Each wheel axle of a small inspection vehicle runs in two ball bearings. Something must hold their inner rings apart, so that one end screw can clamp the whole stack against the axle's shoulder.

- Axle: 8 mm, up to 0.007 mm over.
- Bearings: 8 × 19 × 6 mm; the facing sides of their inner rings are 7.5 mm apart.
- The inner rings are about 11.5 mm across at their faces; outer rings and shields begin just beyond and must not be touched.
- A fixed snap ring with a 16.3 mm opening surrounds the first millimetre of the gap.
- Clamp force from an M3 screw: up to 1.5 kN. The axle is pushed in last, through bearings and spacer.
- Dry, greased surroundings.
- Needed: 800 a year.

Length is the size that matters: 7.5 mm, with square ends, so the clamp force runs straight from ring to ring and not through the balls. The bore is 8.05 mm, which slides over the largest axle. The outside is 11 mm, inside the inner rings' 11.5 mm, so it rubs on no shield, and it clears the snap ring by 2.6 mm all round.

One end of the bore has a 0.3 mm chamfer to guide the axle as it comes through. The smallest end face is then 36 mm², and 1.5 kN presses on it with about 41 MPa, little for steel. 303 stainless cuts freely and does not rust, so the piece is turned, bored and parted off from bar in one setting.

CAD program (build123d, mm):

```python
"""Axle spacer."""

import math
from build123d import *

AXLE_D, AXLE_BEARING, BEARINGS_AT = 8, (8, 19, 6), (27.5, 41)  # 698; the inner one locates, the outer one floats
CLIP_AT = BEARINGS_AT[0] + AXLE_BEARING[2]


def bevelled(points):
    """(diameter, z) points of a turned outline; a third number chamfers that corner."""
    out = []
    for k, (d, z, *size) in enumerate(points):
        if not size:
            out.append((d, z))
            continue
        for other in (points[k - 1], points[(k + 1) % len(points)]):
            dr, dz = (other[0] - d) / 2, other[1] - z
            step = size[0] / math.hypot(dr, dz)
            out.append((d + 2 * dr * step, z + dz * step))
    return out


def half_section(points):
    with BuildSketch(Plane.XZ) as section:
        with BuildLine():
            Polyline(*[(d / 2, z) for d, z in bevelled(points)], close=True)
        make_face()
    return section.sketch


def sleeve_outline(bore, outside, length):
    return [(bore, 0), (outside, 0), (outside, length), (bore, length, 0.3)]


AXLE_SPACER = (AXLE_D + 0.05, 11, BEARINGS_AT[1] - CLIP_AT)
outline = sleeve_outline(*AXLE_SPACER)

with BuildPart() as part:
    revolve(half_section(outline), Axis.Z)

result = part.part
```
